A finger joint without a pin needs a flexible cover that keeps its two bones centred while the cords are slack. Datum: the ball's centre; mm.

1. One bone ends in a ball of 12 on a neck of 6. The neck has a rib of 6.8, from 8.7 to 9.5 behind the centre.
2. The other bone's seat is 8.4 across up to 7.6 from the centre. It narrows to a rib of 6.8 that ends at 9.5, then to a neck of 6.
3. Free length ends at 11.7 on the seat's side and 12.2 on the ball's.
4. At rest the bones stand 12° apart, sideways. The joint bends from -30° to 90° and spreads 25° each way.
5. Cords leave the ball on both sides, through mouths 4.2 wide on the bending axis.
6. A tendon guide of 1.6 lies half sunk in the ball's back and must touch it. Three more cross the palm side, one in the middle and one toward each flank, with their axes 7.5 from the centre.
7. The cover carries no grasp load. Make 200 a year, for dry rooms.

Bending to 90° lengthens the back by about 6.35 x 1.57 = 10 mm, over 19 mm between the ribs. Only a soft rubber takes 50% stretch repeatedly, so the cover is silicone with a 0.5 mm wall.

It is pressed between two mould halves round a core from each end. The cores swell to 13.6 mm and leave through 6 mm cuffs, which silicone also allows.

Inside, the sleeve follows ball and seat with 0.1 mm play. A cuff at each end snaps over the bone's rib and ends 11.5 mm from the centre. A raised fold round the middle gives some spare length before the wall stretches. It stands 7.5 mm from the centre, so the three guides on the palm side, whose near faces are at 6.7 mm, press it in by 0.8 mm. That is just the room it has over the ball. Each cuff is tilted by 6°, so the rubber is relaxed at the 12° rest angle.

A 5 mm hole on either side frees the cords. On the back, a slot of 8.4 x 2.2 mm lets the tendon guide lie on the ball itself.

The part in build123d (millimetres):

```python
"""Index knuckle capsule. The sleeve that covers and centres a joint, moulded at the angle at which the joint rests."""

import math
from collections import namedtuple
from functools import cache
from build123d import *

TENDON_D = 0.8
FINGERS = {
    "Index": ((22.5, -4, 326), -2, (4, 8, 5), (45, 26, 21)),
    "Middle": ((1, -6, 327), -5, (19, 25, 16), (48, 29, 21)),
    "Ring": ((-21, -4, 323), -3, (22, 25, 16), (45, 26, 21)),
    "Little": ((-38.5, -3, 312), -4, (22, 25, 16), (33, 22, 21)),
}
METACARPALS = {"Index": (10, 5, 40), "Middle": (1, 2, 40), "Ring": (-9, 5, 40), "Little": (-14, 0, 46)}
FOLD_BEND = 8
THUMB_AT, THUMB_LEAN, THUMB_SWING, THUMB_NECK_LEAN = (25, 8.5, 270), 31, 16, 19
THUMB_FLEXION, THUMB_LENGTHS = (18, 25), (38, 29, 26)
JointSize = namedtuple("JointSize", "head half neck cup back ridge cuff lever")
BALL = JointSize(6, 6, 3, 4.2, 7, 9.5, 11.5, 7.5)
ROLLER = JointSize(4.4, 3.5, 2.3, 2.7, 5.4, 7.4, 9, 6)
SMALL_ROLLER = JointSize(3.6, 2.8, 2, 2.4, 4.6, 6.2, 7.5, 5)
LINK_LEVER = 2.8
THUMB_SWING_RANGE = (0, 80)
JOINT_PLAY, HEAD_EDGE, RIDGE, CAPSULE_WALL, CAPSULE_PLAY, CAPSULE_FOLD = 0.05, 1, (0.4, 0.8), 0.5, 0.1, 0.7
HEAD_HOLES = ((2.1, 2.9, 3.5), (3, 4.2, 5))
DRUM_LIP = 0.8
BACK_WINDOW_WIDTH = 2.2
BACK_WINDOW_SHARE = 0.7
UP = (Align.CENTER, Align.CENTER, Align.MIN)


def point(frame, x=0, y=0, z=0):
    return (frame * Pos(x, y, z)).position


def heading(frame, x=0, y=0, z=0):
    return point(frame, x, y, z) - frame.position


def turned(*profile):
    """The solid that a profile of (radius, z) corners sweeps about z."""
    with BuildPart() as part:
        with BuildSketch(Plane.XZ):
            Polygon(*profile, align=None)
        revolve(axis=Axis.Z)
    return part.part


@cache
def bone_frames(finger):
    """A frame at each joint of a finger: z along the bone, y toward the palm side."""
    knuckle, spread, flexion, lengths = FINGERS[finger]
    frame, frames = Pos(knuckle) * Rot(Y=spread), []
    for angle, length in zip(flexion, lengths):
        frames.append(frame := frame * Rot(X=-angle))
        frame = frame * Pos(Z=length)
    return frames


def knuckle_neck(finger):
    spread, flexion, _ = METACARPALS[finger]
    return Pos(FINGERS[finger][0]) * Rot(Y=spread) * Rot(X=-flexion)


FOLD_FRAME = knuckle_neck("Little") * Pos(Z=-METACARPALS["Little"][2])
FOLD_NECK = FOLD_FRAME * Rot(X=FOLD_BEND)
THUMB_NECK = Pos(THUMB_AT) * Rot(Y=THUMB_NECK_LEAN) * Rot(X=-THUMB_SWING) * Rot(Z=90)
THUMB_FRAMES = [Pos(THUMB_AT) * Rot(Y=THUMB_LEAN) * Rot(X=-THUMB_SWING) * Rot(Z=90)]
for angle, length in zip(THUMB_FLEXION, THUMB_LENGTHS):
    THUMB_FRAMES.append(THUMB_FRAMES[-1] * Pos(Z=length) * Rot(X=-angle))


def joint_frame(link):
    """At a joint's centre: x along the hole through its head, z halving the angle between its two bones, y toward the palm side.
    The hole lies on the axis about which the joint bends; at the thumb's base it lies square to the middle of the swing."""
    oblique = sum(THUMB_SWING_RANGE) / 2 - THUMB_SWING if link.joint == "thumb base" else 0
    x, z = heading(link.frame * Rot(Y=oblique), x=1), heading(link.frame, z=1) + heading(link.neck, z=1)
    return Plane(link.frame.position, x_dir=x, z_dir=z - x * z.dot(x)).location


def has_drum(link):
    return link.joint.endswith("middle joint")


def capsule_body(size, bend, wall, past=0):
    """The room inside a capsule (wall 0) or all that its outer face encloses: the head's shape, a fold (all round a ball, but only on the back and palm side of a roller), and a cuff toward each bone."""
    r, cup = size.head + CAPSULE_PLAY + wall, size.cup + CAPSULE_PLAY + wall
    ridge, neck, end = size.neck + RIDGE[0] + JOINT_PLAY + wall, size.neck + wall, size.cuff + past
    cuff = turned((0, 2), (cup, 2), (cup, size.back + 0.6 + wall / 2), (ridge, size.ridge - 0.4 + wall / 2), (ridge, size.ridge + JOINT_PLAY + wall), (neck, size.ridge + JOINT_PLAY + 1.5 * wall), (neck, end), (0, end))
    crest = size.head + CAPSULE_PLAY + CAPSULE_FOLD + wall * math.sqrt(2)
    fold = [(crest - 2, -2), (crest, 0), (crest - 2, 2)]
    with BuildPart() as body:
        if size is BALL:
            Sphere(r)
            add(turned((0, -2), *fold, (0, 2)))
        else:
            Cylinder(r, 2 * (size.half + CAPSULE_PLAY + wall), rotation=(0, 90, 0))
            fillet(body.edges().filter_by(GeomType.CIRCLE), HEAD_EDGE / 2 + wall)
            with BuildSketch(Plane.YZ):
                Polygon(*fold, *[(-y, -z) for y, z in fold], align=None)
            extrude(amount=size.half - HEAD_EDGE + wall, both=True)
        add([Rot(X=-bend / 2) * cuff, Rot(X=180 + bend / 2) * cuff])
    return body.part


def capsule_frame(link):
    bone, neck = heading(link.frame, z=1), heading(link.neck, z=1)
    return Plane(link.frame.position, x_dir=bone.cross(neck), z_dir=bone + neck).location


def capsule_bend(link):
    return round(heading(link.frame, z=1).get_angle(heading(link.neck, z=1)))


def capsule_blank(link):
    """A capsule before it is cored: a hole on each side lets the ligaments, the bands and a drum out of the head, and a window in its back keeps the extensor off the rubber."""
    size, joint = link.near, capsule_frame(link).inverse() * joint_frame(link)
    with BuildPart() as openings:
        Cylinder(HEAD_HOLES[size is BALL][2] / 2, 4 * size.head, rotation=(0, 90, 0))
        if has_drum(link):
            Cylinder(LINK_LEVER - TENDON_D / 2 + DRUM_LIP + CAPSULE_PLAY, 2 * size.head, rotation=(0, 90, 0), align=UP)
        with BuildSketch(Plane.XZ.offset(size.head / 2)):
            SlotOverall(2 * size.head * BACK_WINDOW_SHARE, BACK_WINDOW_WIDTH, rotation=90)
        extrude(amount=size.head)
    with BuildPart() as blank:
        add(capsule_body(size, capsule_bend(link), CAPSULE_WALL))
        add(joint * openings.part, mode=Mode.SUBTRACT)
    return blank.part


Link = namedtuple("Link", "digit body joint parent frame neck length near far")


def links():
    found = [Link("Fold", "little metacarpal", "palm fold", "palm", FOLD_FRAME, FOLD_NECK, METACARPALS["Little"][2], None, BALL)]
    chains = [(finger, bone_frames(finger), knuckle_neck(finger), FINGERS[finger][3], ("proximal", "middle", "distal"), ("knuckle", "middle joint", "end joint"),
               (BALL, ROLLER, SMALL_ROLLER, None)) for finger in FINGERS]
    chains.append(("Thumb", THUMB_FRAMES, THUMB_NECK, THUMB_LENGTHS, ("metacarpal", "proximal", "distal"), ("base", "knuckle", "end joint"), (BALL, BALL, ROLLER, None)))
    for digit, frames, neck, lengths, bones, joints, sizes in chains:
        parent = "little metacarpal" if digit == "Little" else "palm"
        for k in range(3):
            found.append(Link(digit, f"{digit.lower()} {bones[k]}", f"{digit.lower()} {joints[k]}", parent, frames[k], neck, lengths[k], sizes[k], sizes[k + 1]))
            parent, neck = found[-1].body, frames[k] * Pos(Z=lengths[k])
    return {link.body: link for link in found}


LINKS = links()
CAPSULES = {f"{link.joint.capitalize()} capsule": [body] for body, link in LINKS.items() if link.near is BALL} | {
    "Straight middle capsule": ["index middle"], "Middle capsule": ["middle middle", "ring middle", "little middle"], "Thumb end capsule": ["thumb distal"],
    "Straight end capsule": ["index distal"], "End capsule": ["middle distal", "ring distal", "little distal"]}


def capsule_link(name):
    return LINKS[CAPSULES[name][0]]


link = capsule_link('Index knuckle capsule')

with BuildPart() as capsule:
    add(capsule_blank(link))
    add(capsule_body(link.near, capsule_bend(link), 0, past=1), mode=Mode.SUBTRACT)

result = capsule.part
```
